Once joined to its shaft, a pump rotor that turns at 50,000 rpm has to be balanced near its top by adding small weights from above, and this part gives them their places. It sits in the aluminium rotor's hub: from the floor of a 42 mm bore, that bore opens at 15 mm into a 62 mm recess, and the rotor ends at 21 mm. A steel washer, 32 mm across and 5 mm thick with a 16 mm pilot 2.5 mm long, clamps it to the floor under an M12 screw whose head is 12 mm high; a vent slot 2 mm wide runs through the washer's pilot and, 0.5 mm deep, across its underside to its edge; speed and heat open the bore by an estimated 0.07 mm, halogen etch gas and 120 °C bakeout apply, gas must not stay trapped, and 1,200 are needed a year.

Balancing by drilling would leave chips on a clean rotor, so the weights are M4 set screws. Eight threaded holes on a 49 mm circle in the 5 mm thick rim take them, all within reach from above.

I turn the cup from 7075-T6, which expands with the rotor, and nickel plate it. At its 30 mm outer radius the stress is at most 2,810 × (5,236 × 0.03)² = 69 MPa. Tripled at the holes, that is about 210 against 480.

The body is 42.09 mm, so 0.02 mm of grip should remain when the bore has opened by 0.07, to be tested. The rim starts at 16 mm, 1 mm above the rotor's step, so the cup rests only on its floor. That floor is 3 mm thick and squeezed between washer and rotor. The 38 mm bore takes the washer, and the screw head ends 1 mm below the rim.

A slot 2 mm wide and 0.5 mm deep across the underside lets gas from the corner round the body reach the central hole, which it leaves by the washer's slot.

CAD program (CadQuery, mm):

```python
"""Balance cup."""

import cadquery as cq

TIGHT = 0.09  # interference in aluminium that speed and heat open by 0.07 at most
CUP_D = 60
CUP_RIM = 5
CUP_BORE = 38
CUP_BODY = 42
CUP_H = 21
CUP_FLOOR = 3
TRIM_HOLES = (49, 8, 22.5)
WASHER_PILOT, VENT_W, VENT_H = (16, 2.5), 2, 0.5

body, under, bore = CUP_BODY + TIGHT, CUP_H - CUP_RIM, WASHER_PILOT[0]
cup = (
    cq.Workplane("XY")
    .circle(body / 2)
    .extrude(under)
    .faces(">Z")
    .workplane()
    .circle(CUP_D / 2)
    .extrude(CUP_RIM)
    .faces(">Z")
    .workplane()
    .hole(CUP_BORE, CUP_H - CUP_FLOOR)
    .faces("<Z")
    .workplane()
    .hole(bore)
)
cup = cup.faces(">Z").edges().chamfer(0.5)
cup = cup.faces("<Z").edges(cq.selectors.RadiusNthSelector(1)).chamfer(0.5)
cup = cup.edges(cq.selectors.RadiusNthSelector(0)).edges(">Z").chamfer(0.4)

# M4, the upper balancing plane
d, count, start = TRIM_HOLES
cup = cup.faces(">Z").workplane().polarArray(d / 2, start, 360, count).hole(4)

cup = cup.cut(cq.Workplane("XY").box(VENT_W, CUP_D, 2 * VENT_H))  # vent

result = cup
```
